Oily dust must stay out where a motor's four power cores, each Ø1.5, pass under a plastic cap into the metal housing. The datum is the point midway between the cap's two M2 screws, which are 12.6 mm apart. The cap is 17.2 mm wide and reaches 5.6 mm behind and 12.6 mm ahead of that line. It stands on two feet 3.8 mm wide, running from each screw out to the side, which hold it 0.85 mm off the metal. The opening for the cores is 5.6 mm wide with a round end centred 1.8 mm behind the datum, in a wall about 3.6 mm thick; it runs on forward under the cap, and its edges are bare metal. The place gets hot, near 95 °C. One is used per motor, 10,000 a year.

A flat seal and a sleeve for the cores are two jobs that one moulded piece can do. Nitrile rubber stands the oil, and transfer moulding forms the collar together with the sheet.

The sheet follows the cap's outline and is 1.1 mm thick when free. The cap's feet set it to 0.85 mm, a squeeze of 23%, however hard the screws are tightened. Notches 4.2 mm wide let the feet through with 0.2 mm to spare on each side.

The collar is Ø5.6 and 3.6 mm long, so it sits in the round end of the opening and lines about the whole wall. Its 0.8 mm of rubber keeps the cores off the metal edge. The bore is 4 mm, and four cores laid two by two measure 3.6 mm across the diagonal. Ahead of the collar the flat sheet covers the rest of the opening.

The model, in CadQuery:

```python
"""Power gasket."""

import cadquery as cq

FLANGE_L = 8
FRAME_L = 36
FRAME_Z = -FLANGE_L - FRAME_L
POWER_HOLE_D, POWER_HOLE_Z = 5.6, -5  # a notch, open forward: the housing's rear part goes on over the soldered cores
CAP_W = 17.2
CAP_REAR = 5.6
CAP_EDGE_R = 0.8
CAP_SCREW_X = 6.3
POWER_CAP_Z = -47.2
POWER_CAP_FRONT = 12.6
GASKET_T = 1.1
FOOT_W, FOOT_PLAY, GROMMET_L, GROMMET_WALL = 3.8, 0.2, 3.6, 0.8
POWER_OUTLINE = [(-CAP_W / 2, -CAP_REAR), (CAP_W / 2, -CAP_REAR), (CAP_W / 2, POWER_CAP_FRONT), (-CAP_W / 2, POWER_CAP_FRONT)]


def screw_notches(z, width):
    """From each screw out through the side."""
    return (
        cq.Workplane("XY", origin=(0, 0, z))
        .rarray(2 * CAP_SCREW_X + CAP_W, 1, 2, 1)
        .slot2D(CAP_W + width, width)
    )


hole_y = FRAME_Z + POWER_HOLE_Z - POWER_CAP_Z
hole_d = POWER_HOLE_D

gasket = (
    cq.Workplane("XY")
    .polyline(POWER_OUTLINE)
    .close()
    .extrude(GASKET_T)
    .edges("|Z")
    .fillet(CAP_EDGE_R)
    .cut(screw_notches(0, FOOT_W + 2 * FOOT_PLAY).extrude(GASKET_T))
)
grommet = cq.Workplane("XY", origin=(0, hole_y, 0)).circle(hole_d / 2).extrude(-GROMMET_L)
bore = (
    cq.Workplane("XY", origin=(0, hole_y, -GROMMET_L))
    .circle(hole_d / 2 - GROMMET_WALL)
    .extrude(GROMMET_L + GASKET_T)
)

result = gasket.union(grommet).cut(bore)
```
